Hollow shaft that carries and rolls a robot's forearm. Datum: its rear face, z forward; angles about the axis.
- Rear: drive hub, 56 bore, reaching z = 38. A 6 mm pin stands 8 out of it at radius 22, 30°. Two M8 screws come through its side at z = 11 and 28, 270°.
- Plastic guard tube for the leads, from behind: lip 30 × 2, head 24.1 × 34 overall, 17 bore.
- Ball bearing: 60 bore, z = 106 to 119.
- Lip seal: runs on 90 diameter, z = 127 to 137.
- Forearm: face at z = 140, recess 50 × 4; eight M5 threads on a 76 circle, 6 mm pin midway between two of them, at 75°.
- Six leads and hoses pass through and twist ±210°.
- Loads: 96 Nm torque; up to 612 Nm bending at the bearing.
- 300 a year.

Every seat is round and on one axis, so the shaft is turned, then drilled. It is 42CrMo4, blackened.

The bore follows the leads. It is 24 at the rear to hold the guard tube, 22 just ahead of that, and opens to 40 from z = 48, where the leads need room to twist. The narrow rear also leaves a 16 mm wall for the M8 cross threads.

Beside the bearing the section is 56 outside and 40 inside. There 612 Nm gives 612 000 / 12 750 = 48 MPa, so the shaft is sized by its neighbours rather than by strength. The pin hole takes 96 Nm / 22 mm = 4.4 kN, or 91 MPa over 6 × 8 mm.

The bearing seat is 60.02 for a press fit, against a 65 shoulder. The front flange, 90 across and 14 thick, serves as the seal's running surface and clamps the forearm. A 49.96 spigot, 3 high, centres it.

The flange enters the seal rear edge first. The 0.5 chamfer of the other edges would be too blunt there: it starts at 89 across, and can fold or cut the lip. That edge therefore has a smooth lead-in, 2 long at 30° to the axis, which starts at 87.7 across. It ends at z = 128, and the lip runs at about z = 130, on the full 90.

CAD program (build123d, mm):

```python
"""J4 shaft. z runs forward as in the brief, but the rear face lies at z = 100."""

import math
from typing import NamedTuple
from build123d import *

J4_HIGH = 160
STOCK = 3
LEAD_IN = 0.5
PILOT_PLAY = 0.04
TIGHT = 0.02
PITCH = {3: 0.5, 4: 0.7, 5: 0.8, 6: 1, 8: 1.25, 10: 1.5, 12: 1.75}
CLEAR = {3: 3.4, 4: 4.5, 5: 5.5, 6: 6.6, 8: 9, 10: 11}
DRILL_POINT = math.tan(math.radians(20))


def level(x, y, z, way=1):
    return Plane((x, y, z), x_dir=(1, 0, 0), z_dir=(0, 0, way))


def side(x, y, z, way=1):
    return Plane((x, y, z), x_dir=(1, 0, 0), z_dir=(0, way, 0))


def end(x, y, z, way=1):
    return Plane((x, y, z), x_dir=(0, 1, 0), z_dir=(way, 0, 0))


def polar(r, angle):
    return r * math.cos(math.radians(angle)), r * math.sin(math.radians(angle))


def ring(d, count, first=0.0):
    return tuple(polar(d / 2, first + 360 * k / count) for k in range(count))


def grid(us, vs):
    return tuple((u, v) for u in us for v in vs)


def outline(corners):
    """A face from corners (u, v) or (u, v, radius)."""
    if sum(a[0] * b[1] - a[1] * b[0] for a, b in zip(corners, [*corners[1:], corners[0]])) < 0:
        corners = corners[::-1]
    spots, turns = [Vector(*c[:2]) for c in corners], []
    for k, c in enumerate(corners):
        p, r = spots[k], c[2] if len(c) > 2 else 0
        a, b = (spots[k - 1] - p).normalized(), (spots[(k + 1) % len(spots)] - p).normalized()
        half = math.radians(a.get_angle(b)) / 2
        turns.append((p + a * (r / math.tan(half)), p + (a + b).normalized() * (r / math.sin(half) - r), p + b * (r / math.tan(half))) if r else (p,))
    edges = []
    for turn, following in zip(turns, turns[1:] + turns[:1]):
        if len(turn) == 3:
            edges.append(Edge.make_three_point_arc(*turn))
        if (following[0] - turn[-1]).length > 1e-6:
            edges.append(Edge.make_line(turn[-1], following[0]))
    return Face(Wire(edges))


def turned(profile, plane=Plane.XY):
    """A profile of (radius, height) or (radius, height, corner radius), revolved about the plane's normal."""
    return plane * Solid.revolve(Plane.XZ * outline(profile), 360, Axis.Z)


def broken(profile, size=LEAD_IN):
    """The profile with a chamfer on each square outside corner."""
    spots, out = [Vector(*p) for p in profile], []
    sense = sum(a.cross(b).Z for a, b in zip(spots, spots[1:] + spots[:1]))
    for k, p in enumerate(spots):
        a, b = spots[k - 1] - p, spots[(k + 1) % len(spots)] - p
        square = p.X > 0 and abs(a.dot(b)) < 1e-6 and b.cross(a).Z * sense > 0 and min(a.length, b.length) > 2.5 * size
        out += [(round(q.X, 4), round(q.Y, 4)) for q in ((p + a.normalized() * size, p + b.normalized() * size) if square else (p,))]
    return out


def stepped(start, outside, inside=(), chamfer=LEAD_IN):
    """The chamfered profile of a round piece: from start, steps of (diameter, up to height) outside and in its bore."""
    def chain(steps):
        return [p for (d, z), z0 in zip(steps, (start, *(s[1] for s in steps))) for p in ((d / 2, z0), (d / 2, z))]
    return broken(chain(outside) + chain(inside or [(0, outside[-1][1])])[::-1], chamfer)


class Holes(NamedTuple):
    """Like holes at places on a plane whose normal points out of the metal."""
    kind: str  # drill, tap, ream or flat
    plane: Plane
    at: tuple
    d: float
    depth: float
    through: bool = False
    pitch: float = 0
    point: float = DRILL_POINT

    def places(self, lift=0):
        return [self.plane.location * Pos(u, v, lift) for u, v in self.at]

    def drilled(self):
        """The drill's diameter, and how deep its full diameter goes."""
        if self.kind == "tap":
            return round((self.d - self.pitch) * 10 + 0.01) / 10, self.depth + 2 * self.pitch * (not self.through)
        return (round(self.d - 0.2, 1), self.depth + (not self.through)) if self.kind == "ream" else (self.d, self.depth)

    def cutters(self):
        r, (core, deep) = self.d / 2, self.drilled()
        foot = [(0, -self.depth)] if self.through or self.kind == "flat" else [(core / 2, -self.depth), (core / 2, -deep), (0, -deep - core / 2 * self.point)]
        one = turned(list(dict.fromkeys([(0, STOCK), (r, STOCK), (r, -self.depth), *foot])))
        return [place * one for place in self.places()]

    def threads(self):
        return [{"male": False, "d": self.d, "pitch": self.pitch, "from": p.position, "to": q.position} for p, q in zip(self.places(), self.places(-self.depth))]


def tapped_through(plane, at, size, depth, pitch=0):
    return Holes("tap", plane, at, size, depth, True, pitch or PITCH[size])


def passed(plane, at, size, depth):
    return Holes("drill", plane, at, CLEAR[size], depth, True)


def machine(features):
    """Takes the features out of the part that is being built."""
    for feature in features.values() if isinstance(features, dict) else features:
        add(feature.cutters(), mode=Mode.SUBTRACT, clean=False)


DOWEL = 6
DOWEL_LONG = 16


class Reducer(NamedTuple):
    """The back of its case flange is z = 0 and the output looks to +z. Pairs are (diameter, height)."""
    flange: tuple
    back: tuple
    front: tuple
    output: tuple
    bore: float
    case_screws: tuple
    case_size: int
    output_screws: tuple
    output_size: int
    ratio: float
    dowel: tuple
    dowel_size: tuple = (DOWEL, DOWEL_LONG)


J4_DOWEL_ANGLE = 30
WAVE_J4 = Reducer((90, 10), (68, 4), (70, 34), (56, 42), 30.2, ring(80, 8, 22.5), 4, ring(44, 6), 5, 80, (polar(22, J4_DOWEL_ANGLE),))
J4_BEARING = (60, 85, 13)
J4_SEAL = (90, 105, 10)
J4_SEAT = 54
J4_UNIT = end(J4_SEAT - WAVE_J4.flange[1], 0, J4_HIGH)
J4_OUT = J4_UNIT.origin.X + WAVE_J4.output[1]
J4_BEARING_X = 206
FORE_START = 240
NECK_SCREWS, NECK_PILOT, NECK_DOWEL = ring(76, 8, 22.5), (50, 3), ((38, 0),)
HUB_D = 68
J4_TAIL = J4_OUT + 14
GUARD_HEAD = (24, 34)
GUARD_LIP = (30, 2)
J4_FLANGE_FROM = 226
J4_BORE, J4_BORE_FROM = 40, 148
J4_SHAFT = stepped(J4_TAIL, [(WAVE_J4.output[0] - PILOT_PLAY, J4_BEARING_X - 4), (J4_BEARING[0] + TIGHT, J4_BEARING_X + J4_BEARING[2]), (J4_BEARING[0] + 5, J4_FLANGE_FROM), (J4_SEAL[0], FORE_START), (NECK_PILOT[0] - PILOT_PLAY, FORE_START + NECK_PILOT[1])],
                   [(GUARD_LIP[0] + 0.5, J4_TAIL + GUARD_LIP[1]), (GUARD_HEAD[0], J4_TAIL + GUARD_HEAD[1]), (GUARD_HEAD[0] - 2, J4_BORE_FROM), (J4_BORE, FORE_START + NECK_PILOT[1])])
# The flange's rear edge enters the lip seal first: a lead-in at 30 degrees to the axis, whose cutter runs on by 1 at either end
SEAL_LEAD, SEAL_SLOPE = 2, math.tan(math.radians(30))
LEAD_FOOT, LEAD_TOP = (J4_SEAL[0] / 2 + z * SEAL_SLOPE for z in (-SEAL_LEAD - 1, 1))
SEAL_LEAD_CUT = [(LEAD_FOOT, J4_FLANGE_FROM - 1), (LEAD_TOP, J4_FLANGE_FROM + SEAL_LEAD + 1), (LEAD_TOP, J4_FLANGE_FROM - 1)]
CROSS_SCREWS, CROSS_SEAT = grid((0,), (J4_TAIL + 11, J4_TAIL + 28)), side(0, 1 - HUB_D / 2, 0, -1)
HUB_WALL = (HUB_D - WAVE_J4.output[0]) / 2 - 1
HUB_TURN = -75  # degrees from the forearm's pin to the shaft's zero angle
J4_SHAFT_BACK = {"hub dowel": Holes("ream", level(0, 0, J4_TAIL, -1), tuple((u, -v) for u, v in WAVE_J4.dowel), DOWEL, DOWEL_LONG / 2 + 1)}
J4_SHAFT_SIDE = {"cross screws": tapped_through(CROSS_SEAT.offset(-HUB_WALL), CROSS_SCREWS, 8, (WAVE_J4.output[0] - GUARD_HEAD[0]) / 2 + 1)}
J4_FLANGE = level(0, 0, FORE_START).rotated((0, 0, -HUB_TURN))
J4_SHAFT_FRONT = {"forearm screws": passed(J4_FLANGE, NECK_SCREWS, 5, FORE_START - J4_FLANGE_FROM), "dowel": Holes("ream", J4_FLANGE, NECK_DOWEL, DOWEL, DOWEL_LONG / 2)}
profile = J4_SHAFT
features = J4_SHAFT_BACK | J4_SHAFT_SIDE | J4_SHAFT_FRONT

with BuildPart() as part:
    add(turned(profile))
    add(turned(SEAL_LEAD_CUT), mode=Mode.SUBTRACT)
    machine(features)

result = part.part
```
